Our pump is bolted to its plinth at the front only. Its motor reaches far back and needs a prop underneath. The prop stays on the motor and merely stands on the plinth, because the motor is drawn backward for service.

The motor's lowest fin tips are 61 mm above the plinth. Level with them, on the centre line, is a downward-facing boss, about 12 mm across, with an M6 thread 15 mm deep. Fins run lengthwise at 9.5 and 19 mm to either side of it, 2.1 mm thick at their tips and more than 10 mm deep. The fan cowl begins 30 mm behind the screw's axis.

As worst case, take the whole pump, 62 kg, set down on this prop. It lives in an open shed, splashed, at up to 40 °C, against a warm motor. 5,000 a year.

The prop fills the 61 mm between plinth and fins and hangs on one M6 screw. Two tongues, 6 mm high, rise beside the fins at 9.5 mm and keep it from turning round that screw.

It widens from 34 mm at the top to 63 mm on the plinth, so it stands steadily without being bolted down. From front to back it is 24 mm, and it ends 7 mm behind the screw, well clear of the cowl.

The worst load is 62 × 9.81 = 610 N. The two side walls alone, about 2.8 × 24 mm each, would carry it at 610 / 134 = 4.55 N/mm². That is little for glass-filled polyamide, which also stays stiff against a warm motor and doesn't rust.

It is injection moulded as a shell with pockets open to the front and walls of about 3 mm. A channel 14 mm wide runs up the back for the screwdriver and ends under a 5 mm plate, so a short screw is enough.

That plate, not the side walls, is the most heavily stressed place. At worst the boss alone presses on it, between channel walls that are 13 mm apart at the top. Taken as a beam of that length, with 13.5 − 6.6 = 6.9 mm of width left beside the screw's hole, it bears 610 × 13 / 8 / (6.9 × 5² / 6) = 34.5 N/mm². Moist glass-filled polyamide breaks at about 100 N/mm², so the plate holds.

The model, in CadQuery:

```python
"""Rear foot. Origin on the floor under its back; the pockets open toward the pump."""

import cadquery as cq

AXIS_HEIGHT = 160
TIE_HOLE = 6.6
FIN_TIP = 99
PROP_L = 24
PROP_FOOT = 63
PROP_TOP = 34
PROP_WALL = 3
PROP_H = AXIS_HEIGHT - FIN_TIP
PROP_INSET, PROP_T = 7, 5  # its screw, and the plate that this clamps


def prop_well():
    """The channel up the back of the rear foot, and the hole for its screw"""
    channel = cq.Sketch().rect(14, 2 * PROP_INSET + 14).vertices().fillet(2)
    well = cq.Workplane("XY").placeSketch(channel).extrude(PROP_H - PROP_T, taper=0.5)
    screw = cq.Workplane("XY").center(0, -PROP_INSET).circle(TIE_HOLE / 2).extrude(PROP_H + 1)
    return well.union(screw)


lean, w = (PROP_FOOT - PROP_TOP) / 2 / PROP_H, PROP_WALL

outline = (
    cq.Sketch()
    .polygon([(-PROP_FOOT / 2, 0), (PROP_FOOT / 2, 0), (PROP_TOP / 2, PROP_H),
              (-PROP_TOP / 2, PROP_H), (-PROP_FOOT / 2, 0)])
    .vertices("<Y")
    .fillet(2)
)
body = cq.Workplane("XZ").placeSketch(outline).extrude(PROP_L, taper=0.5)

# tongues between the fins
tongues = (
    cq.Workplane("XZ")
    .pushPoints([(x, PROP_H + (6 - w) / 2) for x in (-12.75, 12.75)])
    .rect(3.5, 6 + w)
    .extrude(PROP_L, taper=0.5)
)

pocket_outline = (
    cq.Sketch()
    .polygon([(1.3, w), (PROP_FOOT / 2 - w - lean * w, w),
              (PROP_TOP / 2 - w + lean * w, PROP_H - w), (1.3, PROP_H - w), (1.3, w)])
    .vertices()
    .fillet(1)
)
pocket = (
    cq.Workplane("XZ", origin=(0, -w, 0))
    .placeSketch(pocket_outline)
    .extrude(PROP_L, taper=-0.5)
)

# wall round the screw's channel
channel_wall = (
    cq.Workplane("XZ", origin=(0, -1, 0))
    .center(0, PROP_H / 2)
    .rect(18.5, PROP_H - w)
    .extrude(PROP_INSET + 8, taper=0.5)
)

result = (
    body.union(tongues)
    .cut(pocket)
    .cut(pocket.mirror("YZ"))
    .union(channel_wall)
    .cut(prop_well())
)
```
